Held between two steel faces by 204 N of spring force, this disc must keep a motor's shaft from turning: 3.7 N m when the faces are in good order, and still 1.91 N m if friction falls to 0.18. It slides on a hub with 18 straight-sided teeth, 38 mm over the tips and 34 mm at the roots, 2 mm wide at the tip and 3.6 mm at the root, which enters blind from one side; three posts stand round it with their inner edges 28.25 mm from the axis. Released, it turns at up to 5,000 rpm in a total gap of 0.15 mm, so its thickness sets the brake's stroke; the volume is 5,000 a year.

Torque grows with the rubbing radius, so I put the lining as far out as the posts allow: 55.5 mm outside, with 0.5 mm to each post, and 49.5 mm inside. The mean radius is 26.25 mm. Two faces at a friction of 0.35 give 204 × 0.35 × 2 × 0.02625 = 3.7 N m, and at 0.18 they give 1.93 N m. The pressure is 204 N over 495 mm², about 0.4 MPa.

The material is a phenolic friction compound, pressed hot in a closed mould so that the spline comes out finished. Both linings are then faced to 3 mm overall, since moulding alone would not hold a stroke of 0.15 mm.

Inside the linings the web is set back 0.4 mm on each side. Only the outer ring rubs, and only that ring needs facing. The spline has 0.15 mm of radial play and about 0.16 mm at each flank, so that the disc floats freely, and a short cone at each mouth leads the hub's teeth in from either side.

The part in FreeCAD (millimetres):

```python
"""Friction disc, as faced. Splined web with a raised lining on each side; stock is what the moulding has on each lining for facing, here none."""

import math
import FreeCAD as App
import Part
from FreeCAD import Vector

DISC_T = 3
DISC_D, SPLINES, SPLINE_D, SPLINE_ROOT, SPLINE_TIP_W, SPLINE_ROOT_W, SPLINE_PLAY = 55.5, 18, 38, 34, 2, 3.6, 0.15
LINING_D, DISC_RELIEF = 49.5, 0.4  # the disc rubs outside this diameter only
DISC_LEAD_D = 36
DISC_LEAD_L = 0.4


def polar(radius, degrees):
    return radius * math.cos(math.radians(degrees)), radius * math.sin(math.radians(degrees))


def outline(points):
    """A polygon through points."""
    return Part.Face(Part.makePolygon(points + points[:1]))


def section(corners):
    """Half section of a round piece through corners (diameter, z)."""
    return outline([Vector(d / 2, 0, z) for d, z in corners])


def spline_corners(play=0.0):
    """Straight-flanked spline; play moves each flank outward."""
    corners = []
    for k in range(SPLINES):
        c, s = polar(1, k * 360 / SPLINES)
        root, tip = (SPLINE_ROOT / 2 + play, SPLINE_ROOT_W / 2 + play * 0.8), (SPLINE_D / 2 + play, SPLINE_TIP_W / 2 + play * 0.7)
        corners += [Vector(x * c - y * s, x * s + y * c, 0) for x, y in ((root[0], -root[1]), (tip[0], -tip[1]), tip, root)]
    return corners


stock = 0.0

foot = LINING_D - 2 * (DISC_RELIEF + stock)
side = [(SPLINE_ROOT, DISC_RELIEF + DISC_LEAD_L), (DISC_LEAD_D, DISC_RELIEF), (foot, DISC_RELIEF), (LINING_D, -stock), (DISC_D, -stock)]
disc = section([*side, *[(d, DISC_T - z) for d, z in side[::-1]]]).revolve(Vector(0, 0, 0), Vector(0, 0, 1), 360)

spline = outline(spline_corners(SPLINE_PLAY)).extrude(Vector(0, 0, DISC_T))
spline = spline.makeFillet(0.4, [e for e in spline.Edges if e.BoundBox.ZLength > DISC_T / 2])

result = disc.cut(spline)
Part.show(result)
```
